Two oil valves on a grinding machine have hand levers: one reverses the table, the other sets its speed. One design of block must suit both.

Sizes in mm from the valve stem's axis and the block's underside, which clears a fixed cover by 0.7. "Behind" is away from the operator.
- Both: upright stem 14.03, gripped over 26. Lever shank 12.03 x 15, pointing at the operator, 13 up. Stop pin 6 x 16, 20 behind, standing 6 out below.
- Reversing valve: upright pin 8 x 50, 22 behind, its top 84 up. The table's dogs push it sideways 78 up, with 1960 N if the valve jams. As the lever snaps 13° to the right, the body's front right corner meets a fixed stop, whose face is 23.5 to the right, 22 in front and 12 up.
- Speed valve: ball catch 8 x 16, facing down, 25 behind and 11 to the right. Switch pin 8 x 50, pointing back, 10 to the left and 6.5 up, ending 72 behind.
- Coolant mist; 60 a year.

I give one block the holes for both valves. Each copy leaves some of them empty, but there is one drawing and one set of fixtures for all 60.

It is milled from C45 and blackened: a body of 60 x 36 x 26 mm, with a finger of 20 x 24 mm rising 25 mm behind the stem. The finger holds the pin that the dogs strike. It brings the pin's support up to 51 mm, so the blow at 78 mm bends the pin over 27 mm instead of 52.

If the valve jams, the finger's root carries 1960 N x 52 mm / 1920 mm³ = 53 MPa, which C45 takes easily.

Everything is pressed in, so no screw can shake loose. The pin and catch holes are reamed 0.02 mm under size. The stem is 0.03 mm larger than its 14 mm hole and needs no key.

The model, in FreeCAD:

```python
"""Lever block.

The origin is on the stem's axis, 13 above the underside; x points at the operator, y to the operator's right, z up.
"""

import FreeCAD as App
import Part
from FreeCAD import Vector

X = Vector(1, 0, 0)
Z = Vector(0, 0, 1)
TIGHT = 0.02
STRIKER_D = 8
STOP_PIN_R = 20
STRIKER_R = 22
CATCH_AT = (-25, 11)
CATCH_SIZE = (8, 16)
START_PIN_AT = (-10, -6.5)


def about(middle, width):
    return middle - width / 2, middle + width / 2


def prism(u, v, span, r):
    """An upright block over the spans in x, y and z, with its upright edges rounded."""
    box = Part.makeBox(u[1] - u[0], v[1] - v[0], span[1] - span[0], Vector(u[0], v[0], span[0]))
    return box.makeFillet(r, [e for e in box.Edges if e.BoundBox.ZLength > 1])


def drilled(at, way, d, depth):
    """A blind hole from a point, drilled this way, with the drill's point."""
    bore = Part.makeCylinder(d / 2, depth, at, way)
    tip = Part.makeCone(d / 2, 0, 0.3 * d, at + way * depth, way)
    return bore.fuse(tip)


LEVER_SHANK = (12, 15)
LEVER_HALF = 13

lever = prism((-32, 28), (-18, 18), (-LEVER_HALF, LEVER_HALF), 2)
finger = prism(about(-STRIKER_R, 20), (-12, 12), (LEVER_HALF, 38), 2)  # the finger, which carries the pin that the dogs throw
lever = lever.fuse(finger).removeSplitter()

holes = [
    Part.makeCylinder(14 / 2, 2 * LEVER_HALF, Vector(0, 0, -LEVER_HALF)),
    drilled(Vector(-STOP_PIN_R, 0, -LEVER_HALF), Z, 6 - TIGHT, 12),
    drilled(Vector(*CATCH_AT, -LEVER_HALF), Z, CATCH_SIZE[0] - TIGHT, CATCH_SIZE[1] + 1),
    drilled(Vector(-STRIKER_R, 0, 38), -Z, STRIKER_D - TIGHT, 20),
    drilled(Vector(-32, *START_PIN_AT), X, STRIKER_D - TIGHT, 12),
    drilled(Vector(28, 0, 0), -X, LEVER_SHANK[0], LEVER_SHANK[1] + 1),
]
for hole in holes:
    lever = lever.cut(hole)

result = lever
Part.show(result)
```
